One round belt, 2 mm thick, links a motor to ten stirrer spindles, and each of the eleven shafts needs a pulley: 3,300 a year. All shafts are 4 mm. On a spindle the pulley hangs below a bearing whose inner ring is 5.6 mm across; the belt runs 3 mm below that ring's face and the spindle ends 10.2 mm below it. The ring round it stands still. The closest shafts are 28 mm apart, with belt passing between them, and some pulleys are driven by the belt's outer side. Speed is up to 2,000 rpm. A spindle takes about 1.5 N mm, the motor's shaft ten times that, and the smallest wrap is 57°. On the motor, the lower end turns inside a 14 mm hole.

A round groove grips a round belt whichever side faces in, so one pattern serves all eleven shafts. It is turned from 6061 bar, with bore and groove cut in one chucking so that they run true.

The groove is 2.4 mm wide and its bottom lies at 8 mm radius. The belt's centre then runs at 9 mm and its outside is level with the 20 mm rim, so it can't easily climb out. A spindle needs 1.5 / 9 = 0.17 N from the belt. Neighbouring rims are 8 mm apart.

The top ends in a 5.6 mm nose, 0.5 mm high, that touches only the bearing's inner ring. Below the rim, a 12 mm hub takes an M3 set screw in 4 mm of metal and clears the motor's hole by 1 mm all round. Overall height is 11 mm.

The model, in OpenSCAD:

```openscad
// Pulley. The hub's lower end lies on z = 0; on a spindle, the nose meets the bearing's inner ring at z = 11.

$fn = 96;

SHAFT_D = 4;
RING_D = 5.6;
NOSE = 0.5;
PULLEY_D = 20;
PULLEY_H = 11;
PULLEY_HUB = 12;
HUB_H = 5.5;
BELT_D = 2;
BELT_R = 9;
GROOVE_W = 2.4;
GROOVE_Z = 8;

module slot_overall(length, width) {
    hull()
        for (side = [-1, 1])
            translate([side * (length - width) / 2, 0])
                circle(d = width);
}

module profile() {
    difference() {
        polygon([
            [SHAFT_D / 2, 0],
            [PULLEY_HUB / 2, 0],
            [PULLEY_HUB / 2, HUB_H],
            [PULLEY_D / 2, HUB_H],
            [PULLEY_D / 2, PULLEY_H - NOSE],
            [RING_D / 2, PULLEY_H - NOSE],
            [RING_D / 2, PULLEY_H],
            [SHAFT_D / 2, PULLEY_H]
        ]);
        translate([BELT_R - BELT_D / 2 + GROOVE_W, GROOVE_Z])
            slot_overall(2 * GROOVE_W, GROOVE_W);
    }
}

module pulley() {
    difference() {
        rotate_extrude()
            profile();
        translate([0, 0, HUB_H / 2])
            rotate([90, 0, 0])
                cylinder(r = 1.5, h = PULLEY_HUB);
    }
}

pulley();
```
